Two long compression springs lift the head of our pipetting workstation. Each needs a rod up its middle to keep it from bowing, so we need 600 rods a year.

Heights count from the upper face of the carriage's lower arm. The upper arm's face is at 192 mm. Both arms have a blind seat for the rod, 12.2 mm in diameter and 5 mm deep, and the upper arm is fitted last.

The spring is steel, 13.4 mm inside, 390 mm long when free, with a rate of 0.158 N/mm. It stands on the lower arm and pushes up an 8 mm thick ear on the head. The ear's underside moves between 169 and 92 mm, and the rod passes through its 12.8 mm hole.

While the head is being fitted, something must hold the spring down just below 169 mm, and then let it go. The rod carries no other load. It sits under a cover and should run quietly, without grease, at 4 to 40 °C.

A spring 390 mm long and 16 mm thick buckles unless it is guided, but the guide carries almost nothing. That allows plastic: steel coils slide on acetal quietly and without grease.

The rod is 12 mm in diameter. It fits its seats with 0.2 mm of play, and leaves 0.4 mm all round in the ear and 0.7 mm inside the spring.

It is 201.0 mm long, 1 mm less than the distance between the seats' floors. From 20 to 40 °C the acetal grows by 201 x 0.00011 x 20 = 0.44 mm and the steel back that joins the arms by only 0.05 mm, so a play of 0.4 mm would be used up before damp and tolerances take their share. With 1 mm, 0.6 mm is left for them, so that the rod doesn't push the arms apart.

A 2.5 mm cross hole lies 170 mm from the lower end, or 165 mm above the arm. A pin through it holds the compressed spring just below the raised ear. Between this pin and a second one under it, the spring is 161 mm long and presses with 0.158 x (390 − 161) = 36 N, only 36 / (2.5 x 12) = 1.2 MPa on each hole.

The upper pin alone wouldn't hold the spring down. Nothing ties the rod to the lower arm, so the 36 N would throw rod and pin out of the seat, toward whoever is fitting the head. The rod therefore has a second 2.5 mm cross hole, parallel to the first and 6.5 mm from the lower end. A pin there, under the spring's lowest coil and 0.25 mm clear of the arm, takes the same 36 N the other way, so the rod stays in its seat. Spring and rod are pinned together on the bench, and both pins are pulled out once the upper arm is on.

Ground rod needs only facing, chamfering and those two drillings.

The part in OpenSCAD (millimetres):

```openscad
// Spring rod. Guides a lift spring; the cross holes take the pins below and above the spring while the head is fitted.

$fn = 96;

SADDLE_H = 192;
ROD_SEAT = 5;
ROD_R = 6;
ROD_H = SADDLE_H + 2 * ROD_SEAT - 1; // room for the acetal to grow
CHAMFER = 0.5;
PIN_D = 2.5;
PIN_ZS = [6.5, 170]; // below and above the spring
eps = 0.01;

module rod() {
    rotate_extrude()
        polygon([
            [0, 0],
            [ROD_R - CHAMFER, 0],
            [ROD_R, CHAMFER],
            [ROD_R, ROD_H - CHAMFER],
            [ROD_R - CHAMFER, ROD_H],
            [0, ROD_H]
        ]);
}

difference() {
    rod();
    for (z = PIN_ZS)
        translate([0, 0, z])
            rotate([90, 0, 0])
                cylinder(d = PIN_D, h = 2 * (ROD_R + eps), center = true);
}
```
